The shoe link of a wearable seat is a bar sliding in a tube. A small button in the bar drops into one of three holes in the tube's underside and fixes the length.

- Datum: the inner face of the tube's underside, at the shortest setting.
- The bar's pocket is 11 mm along the link and 6 mm across. It opens 1 mm above the datum, and its roof is 17.7 mm above.
- The tube's wall is 2.1 mm thick there. Its inner face is drafted, which thins it to 1.8 mm at the longest setting. The holes are 9 mm across and 15 mm apart, with shallow finger dishes outside.
- The spring is 3 mm across and about 15 mm long as fitted, and presses from the pocket's roof.
- It must hold 50 N along the link.
- A fingertip presses it clear. It must not catch on the floor or on clothing.
- It slides dry, against glass-filled polyamide.

Volume: 40,000 a year.

The pocket is only 6 mm across, yet the hole has to admit a fingertip. A round button small enough for the pocket would rattle in a 9 mm hole. This one is therefore a round button, 10.4 mm in the body and 8.6 mm in the nose, with two flats that leave it 5.4 mm thick. Along the link, where the load acts, the nose still fills the hole to within 0.4 mm. The flats also keep it from turning.

The nose is 2.8 mm long. It passes the wall and stands out with a domed end, by 0.7 mm at the shortest setting and 1 mm at the longest, enough to feel and too little to catch. The wider body forms a shoulder that keeps the button in.

The body is 11 mm long, which guides it in the pocket and leaves 6.7 mm of stroke, twice what release needs. A 3.4 mm bore, 8.5 mm deep, holds the spring and leaves 1 mm of wall at the flats, which the drafts thin to 0.8 mm at the open end.

Acetal runs dry on polyamide and moulds cleanly at this size.

The model, in CadQuery:

```python
"""Link button."""

import math
import cadquery as cq

DRAFT = 0.6
LINK_BUTTON = dict(body=10.4, length=11, nose=8.6, tip=2.8, dome=0.7, bore=3.4, deep=8.5, core=2.4)
LINK_BUTTON_W = 5.4  # between its flats


def tan(a):
    return math.tan(math.radians(a))


def crowned_slab(size, half):
    """A size x size side view (x, z) made 2 x half wide at the origin, its flanks drafted up and down from there."""
    end = half - size / 2 * tan(DRAFT)
    return (
        cq.Workplane("YZ")
        .polyline([(half, 0), (end, size / 2), (-end, size / 2), (-half, 0), (-end, -size / 2), (end, -size / 2)])
        .close()
        .extrude(size / 2, both=True)
    )


def button(body, length, nose, tip, dome, bore, deep, core):
    """Origin: its shoulder, which the spring holds against the wall. The domed nose points down."""
    brim = (nose / 2 - tip * tan(DRAFT), dome - tip)
    dome_radius = (brim[0] ** 2 + dome**2) / (2 * dome)
    half_angle = math.atan2(dome, brim[0])
    dome_middle = (dome_radius * math.sin(half_angle), dome_radius * (1 - math.cos(half_angle)) - tip)
    return (
        cq.Workplane("XZ")
        .moveTo(0, -tip)
        .threePointArc(dome_middle, brim)
        .lineTo(nose / 2, 0)
        .lineTo(body / 2, 0)
        .lineTo(body / 2 - length * tan(DRAFT), length)
        .lineTo(bore / 2 + deep * tan(DRAFT), length)
        .lineTo(bore / 2, length - deep)
        .lineTo(core / 2, length - deep)
        .lineTo(core / 2 - 0.1, nose / 4 - tip)
        .lineTo(0, nose / 4 - tip)
        .close()
        .revolve(360, (0, 0), (0, 1))
    )


result = button(**LINK_BUTTON).intersect(crowned_slab(30, LINK_BUTTON_W / 2))
```
